The side frame of a gym press stands on a floor member whose flat top is 130 mm wide, with 6 mm corner radii. Design the piece between them; 600 are needed a year. The leg is a tube cut level, so its footprint is 130 x 75 mm, centred on the member. Its long side is turned 20° from the member's length, with the outer end further forward, and the leg leans back 30° from upright. It brings down 2.4 kN and tips forward with 0.4 kN·m, once the frame's upper tie has taken its share. The frame must come off for transport, with tools used from above only.

The leg needs a flange that can be welded to it and screwed down from above. This is an 8 mm S235 plate, 250 x 128 mm, laser cut and tumbled. The width stays 1 mm inside the member on each side and leaves at least 6 mm outside the turned footprint's corners for the weld.

Four 11 mm holes for M10 screws lie at ±103 mm along the member and ±45 mm across it. The length comes from the leaning leg, which passes beside the rear outer screw. That screw's centre is 16 mm from the plane of the leg's side, so a 20 mm washer and a key still clear it. At ±45 mm the threads stay on the flat of the member below.

When the leg tips forward, the plate turns about the line where the member's front corner radius begins, 59 mm from the middle, and the rear pair pulls at 104 mm: 0.4 kN·m / (2 x 104 mm) is 1.9 kN a screw.

The model, in CadQuery:

```python
"""Leg foot."""

import cadquery as cq

PLATE = 8
PLATE_R = 8
M10_HOLE = 11
LEG_FOOT_PLATE = (250, 128)
LEG_FOOT_BOLTS = (103, 45)

result = (
    cq.Workplane("XY")
    .box(*LEG_FOOT_PLATE, PLATE, centered=(True, True, False))
    .edges("|Z")
    .fillet(PLATE_R)
    .faces(">Z")
    .workplane(origin=(0, 0, PLATE))
    .rarray(2 * LEG_FOOT_BOLTS[0], 2 * LEG_FOOT_BOLTS[1], 2, 2)
    .hole(M10_HOLE)
)
```
